Design the end piece that closes a bed actuator's tube, guides its push rod and keeps water out. All positions are from the tube's end face.

- Tube: 35 mm square outside with 6.5 mm corners; 31 mm bore with 4 mm corners.
- Retention: bridges pressed in from the tube's top and both sides, centred 10 mm inside, 4.5 mm long, 7 mm wide, 1.2 mm deep.
- Rod: Ø20 mm, polished, sliding both ways at up to 96 mm/s.
- Seal: bought lip seal, 20 × 25 × 2.5 mm.
- A circuit board lies in one lower corner from 0.3 mm inwards, held by ribs that run to the tube's end face and start 0.8 mm from its middle; a switch on it, from 13.3 mm, reaches up to 6.7 mm below the axis.
- The rod's nut comes to 15.5 mm inside.
- Outside, a rubber ring on the rod's head comes to 9 mm from the face after a hand release. It should then be squeezed by about 1 mm.
- IP54; 20,000 a year.

The rod rubs here, so I choose acetal, which slides well on polished steel and is springy enough to strip off a small undercut. It is injection moulded.

- **Outside:** a 5 mm flange and a 5 mm round nose put the front at 10 mm, which squeezes the rubber ring by 1 mm. The bare flange would let spray in at the tube's end, so it is fitted on a bead of sealant.
- **Guide:** a Ø20.2 bore, 6.7 mm long, ahead of the seal.
- **Seal seat:** Ø25 × 2.5 mm. The rod drags the seal inwards as it runs back, so a bead 0.5 mm high stands behind it.
- **Spigot:** 30.9 mm square and 14.5 mm long, 1 mm short of the nut's last position. Three windows of 4.6 × 7 mm take the tube's bridges, and slides form them.
- **Cut-away corner:** the board begins 0.3 mm in, so a full square spigot would hit it.

CAD program (OpenSCAD, mm):

```openscad
// Front cap. Origin on the face that bears on the tube.

$fn = 96;
eps = 0.01;

SLIGHT = 0.6;
TUBE_X = -266;
TUBE_W = 35;
TUBE_R = 6.5;
TUBE_WALL = 2;
BORE_W = TUBE_W - 2 * TUBE_WALL;
BORE_R = 4;
STAKE_XS = [-256, -84];
STAKE_W = 4.5;
STAKE_L = 7;
STAKE_TURNS = [0, 90, -90];  // top, near side and far side
CAP_T = 5;
NOSE_L = 5;
NOSE_D = 25;
CAP_SLEEVE_L = 14.5;
SPIGOT_BORE = 25;
CAP_DRAFT = 2;
CAP_FILLET = 1.5;
ROD_D = 20;
SEAL_D = 25;
SEAL_W = 2.5;
SEAL_SEAT = -3.3;
SEAL_BEAD = 0.5;  // a bead behind the seal keeps it in as the rod runs back, and strips off the mould's core
BOARD_T = 0.8;
BOARD_Y = 2.2;
BOARD_Z = -14;
SWITCH_H = 6.5;
SWITCH_TOP = BOARD_Z + BOARD_T + SWITCH_H;

front = -CAP_T - NOSE_L;
heel = SEAL_SEAT + SEAL_W;
bead = SEAL_D - 2 * SEAL_BEAD;

// A round body from the [station, diameter] corners of its section.
module spun(corners)
    rotate([0, 90, 0])
        rotate_extrude()
            polygon([for (c = corners) [c[1] / 2, c[0]]]);

// A square body with the child, a round body, at each of its corners.
module squared(width, radius) {
    at = width / 2 - radius;
    hull()
        for (y = [-at, at], z = [-at, at])
            translate([0, y, z]) children();
}

// A rounded square between two stations, narrowing toward the end by the draft angle.
// It starts eps early, to overlap what it joins or opens.
module drawn(width, radius, start, end, angle) {
    begin = start - sign(end - start) * eps;
    squared(width, radius)
        spun([
            [begin, 0],
            [begin, 2 * (radius + eps * tan(angle))],
            [end, 2 * (radius - abs(end - start) * tan(angle))],
            [end, 0]
        ]);
}

// The plate that closes the tube, with its front edge rounded.
module plate() {
    arc_x = -CAP_T + CAP_FILLET;
    arc_r = TUBE_R + arc_x * tan(CAP_DRAFT) - CAP_FILLET / cos(CAP_DRAFT);
    steps = 16;
    squared(TUBE_W, TUBE_R)
        spun(concat(
            [[0, 0], [0, 2 * TUBE_R]],
            [for (i = [0:steps])
                let (a = CAP_DRAFT + (90 - CAP_DRAFT) * i / steps)
                [arc_x - CAP_FILLET * sin(a), 2 * (arc_r + CAP_FILLET * cos(a))]],
            [[-CAP_T, 0]]
        ));
}

module nose()
    spun([
        [front, 0],
        [front, NOSE_D - 1.2],
        [front + 0.5, NOSE_D - 0.2],
        [-CAP_T, NOSE_D],
        [-CAP_T + eps, NOSE_D],
        [-CAP_T + eps, 0]
    ]);

// Three windows in a spigot, which take the tube's bridges.
module stake_windows(x)
    for (turn = STAKE_TURNS)
        rotate([turn, 0, 0])
            translate([x - (STAKE_W + 0.1) / 2, -STAKE_L / 2, SPIGOT_BORE / 2 - 0.4])
                cube([STAKE_W + 0.1, STAKE_L, 6]);

// The square sleeve that enters the tube, open at the board's corner.
module spigot(root, tip) {
    corner = 20;
    length = tip - root + 3 * eps;
    difference() {
        drawn(BORE_W - 0.1, BORE_R, root, tip, SLIGHT);
        translate([tip + eps, BOARD_Y - 2.2 + corner / 2, SWITCH_TOP + 0.9 - corner / 2])
            rotate([0, -90, 0])
                linear_extrude(height = length, scale = 1 - 2 * length * tan(SLIGHT) / corner)
                    square(corner, center = true);
    }
}

// The ring around the bead, still solid.
module collar()
    spun([
        [heel - eps, 0],
        [heel - eps, SEAL_D + 2.2],
        [heel, SEAL_D + 2.2],
        [0, SEAL_D + 2],
        [0, 0]
    ]);

// The rod's bore, the seat of the rod seal and the bead.
module rod_bore()
    spun([
        [front - eps, 0],
        [front - eps, ROD_D + 0.2],
        [SEAL_SEAT, ROD_D + 0.2],
        [SEAL_SEAT, SEAL_D],
        [heel, SEAL_D],
        [heel + SEAL_BEAD, bead],
        [0, bead + 0.3],
        [eps, bead + 0.3],
        [eps, 0]
    ]);

module cap()
    difference() {
        union() {
            difference() {
                union() {
                    plate();
                    nose();
                    spigot(0, CAP_SLEEVE_L);
                }
                drawn(SPIGOT_BORE + 0.6, 3, CAP_SLEEVE_L, heel, SLIGHT);
                stake_windows(STAKE_XS[0] - TUBE_X);
            }
            collar();
        }
        rod_bore();
    }

cap();
```
